The battery lid of a field robot needs something to lift it by, with cold or gloved fingers. The lid is a flat ABS plate 6 mm thick, flush with the deck, hinged along one long edge; its underside is free to reach before the lid is fitted.

The grip stands on the lid's top face, centred along its length, with its middle 13 mm in from the free edge. Toward the hinge, the nearest neighbour is a cover whose edge is 38.5 mm from the grip's middle. The lid weighs about 0.3 kg, but allow for a tug of 50 N when dirt jams it. It lives outdoors and gets knocked. One per robot, 300 a year.

At 300 a year, a small lifting grip doesn't deserve a mould. It is a flat upright fin, routed from an offcut of 6 mm ABS sheet, the same plastic as the lid.

It is 40 mm long, room for two or three fingertips, and 12 mm high. The upper corners are clipped by 5.5 mm and rounded by 2 mm, so that they neither catch a sleeve nor chip when knocked.

Two 3 x 14 mm screws come up through the lid, 24 mm apart, so the top stays clean. The fin's lower edge has a pilot hole of 2.3 mm, 8.6 mm deep, for each. After 6 mm of lid, 8 mm of screw goes into it, of which 1.5 mm is the point. A 2 mm slot, milled from one face, starts each pilot hole and guides the drill into the narrow edge. Over its 5 mm of length, about a quarter of the thread has no plastic to bite in, so the bite is worth 1.5 + 0.75 x 5 = 5.25 mm of full thread.

Straight up, the 50 N tug is 25 N a screw. Sideways at the top, it tips the fin over the edge of its foot, 3 mm from the screws, and draws on them with 50 x 12 / 3 = 200 N, or 100 N each. On π x 3 x 5.25 = 49 mm² of ABS that is about 2 MPa in shear, and ABS bears some 20 MPa, so the screws hold.

CAD program (CadQuery, mm):

```python
"""Hatch pull: the grip on the battery lid, drawn lying flat.

Its lower edge, which stands on the lid, lies on y = 0, and +y is up; x = 0 is the middle of its length. The slotted face,
z = 6, looks toward the hinge. PULL_Y is the grip's place on the lid, from the lid's middle toward the free edge.
"""

import cadquery as cq

BOTH = (-1, 1)
SHEET = 6
BLEND_R = 2
SLOT_W, SLOT_L = 2, 5
SLOT_SINK, PILOT_D, PILOT_DEEP = 4, 2.3, 8.6  # the slot's depth in the sheet, and the hole drilled on from it
PULL_Y, PULL_L, PULL_H, PULL_CLIP, PULL_SCREW = 58.5, 40, 12, 5.5, 12


def screw_slots(xs):
    """Slots and pilot holes that run in from the lower edge, at each x."""
    slots = (
        cq.Workplane("XY", origin=(0, 0, SHEET))
        .pushPoints([(x, 0) for x in xs])
        .slot2D(2 * SLOT_L, SLOT_W, 90)
        .extrude(-SLOT_SINK)
    )
    pilots = (
        cq.Workplane("XZ")
        .pushPoints([(x, SHEET / 2) for x in xs])
        .circle(PILOT_D / 2)
        .extrude(PILOT_DEEP, both=True)
    )
    return slots.union(pilots)


PULL_SCREWS = [(s * PULL_SCREW, PULL_Y) for s in BOTH]

end = [(PULL_L / 2, 0), (PULL_L / 2, PULL_H - PULL_CLIP), (PULL_L / 2 - PULL_CLIP, PULL_H)]
pull = (
    cq.Workplane("XY")
    .polyline(end + [(-x, y) for x, y in end[::-1]])
    .close()
    .extrude(SHEET)
    .edges("|Z and (not <Y)")
    .fillet(BLEND_R)
    .cut(screw_slots([x for x, _ in PULL_SCREWS]))
)

result = pull
```
